A crate collector's rack needs a lower side rail on its right. Lengths run rearward from the front post's rear face, heights up from the rail's underside.

- Front end meets the post, 30 mm wide. The rear rests on a crossbeam from 1,222 to 1,282 mm.
- Three uprights, 30 mm square, stand on it at 431.5, 834.5 and 1,252 mm.
- A 1 mm side panel joins its inboard face from a height of 45 mm upward.
- A rubber skirt is held to the inboard face by six 4.8 mm tapping screws at a height of 10 mm, from 45 to 1,195 mm in steps of 230.
- Three sensor leads enter from above at 73, 476 and 879 mm, through grommets with an 18 mm seat, and leave protected at the rear.
- Load: 1,470 N of hanging crates, spread along it.
- Outdoors, above a muddy track. 20 a year.

The leads need a covered way and the crates need a beam, so one hollow section does both. I take S235 tube, 60 × 30 × 1.5 mm, sawn to 1,267 mm so that it ends under the last upright. The 30 mm width matches post and uprights. The 60 mm height gives the panel 15 mm of lap for its weld, above the skirt's screws.

Even without help from the panel it is strong enough: 1,470 × 1,222 / 8 = 225 Nm over 4,000 mm³ is 56 MPa. At the middle cable hole, which weakens the top wall, it is about 75 MPa.

Three 18 mm holes in the top take the grommets, and the open rear end lets the leads out. Six 3.8 mm pilot holes in the inboard wall take the skirt's screws, so no nuts are needed inside the tube. Bare leads would chafe there, though: the rear end is a sawn edge, and the skirt's 13 mm screws, less 1.2 mm of washer, 2 mm of rubber and 1.5 mm of wall, stand 8.3 mm into the leads' way. So I ask the wiring's designer for a corrugated nylon conduit, 10 mm outside, round each lead from 20 mm above its grommet to 50 mm past the rear end, with a cable tie just above the grommet to keep it from slipping in. It passes through the grommet's 12 mm bore, and the tube, 27 × 57 mm inside, has room for all three above the screws. The conduits go in after the skirt is screwed on. The rail is welded in and powder coated with the rack.

CAD program (OpenSCAD, mm):

```openscad
// Right sill. y runs rearward from its front end and x outboard; z = 0 lies at mid-height, 30 above the underside.

$fn = 96;
eps = 0.1;

GROMMET_HOLE = 18;
CRATE_W = 400;
BAY = 403;
BAYS = [for (k = [0:2]) CRATE_W / 2 + k * BAY];
CROSS_TUBE = [60, 40, 3];
// axes of the cross tubes under the front post and under the rear upright, in the machine's coordinates
FRONT_Y = -60;
REAR_Y = 1222;
FRAME_Z = 360;
POST = [30, 60, 2];
SILL = [60, 30, 1.5];
RIB = [30, 30, 1.5];
RACK_FLOOR = FRAME_Z + CROSS_TUBE[1] / 2;
POST_BACK = FRONT_Y + POST[1] / 2;
HOOP_BACK = REAR_Y + RIB[1] / 2;
SKIRT_Z = 390;
SKIRT_Y = 590;
SKIRT_SCREWS = [-575:230:575];
PAWL_SWITCH_Y = -157;
CLAMP_PILOT = 3.8;

// Hole down the z of its place.
module drill(d, depth) {
    translate([0, 0, -depth - eps])
        cylinder(d = d, h = depth + 2 * eps);
}

module rounded_rectangle(w, h, r) {
    offset(r = r)
        square([w - 2 * r, h - 2 * r], center = true);
}

// Rectangular hollow section [w, h, wall], along y, with w upright.
module tube(size, length) {
    w = size[0];
    h = size[1];
    wall = size[2];
    rotate([-90, 0, 0])
        linear_extrude(length)
            difference() {
                rounded_rectangle(h, w, 1.5 * wall);
                rounded_rectangle(h - 2 * wall, w - 2 * wall, 0.5 * wall);
            }
}

SIDE_RAIL_L = HOOP_BACK - POST_BACK;

module right_sill() {
    difference() {
        tube(SILL, SIDE_RAIL_L);

        for (y = SKIRT_SCREWS)
            translate([-SILL[1] / 2, SKIRT_Y + y - POST_BACK, SKIRT_Z - RACK_FLOOR - SILL[0] / 2])
                rotate([0, -90, 0])
                    drill(CLAMP_PILOT, SILL[2]);

        // the sensor leads enter here in their conduits, and run inside
        for (bay = BAYS)
            translate([0, bay + PAWL_SWITCH_Y - POST_BACK, SILL[0] / 2])
                drill(GROMMET_HOLE, SILL[2]);
    }
}

right_sill();
```
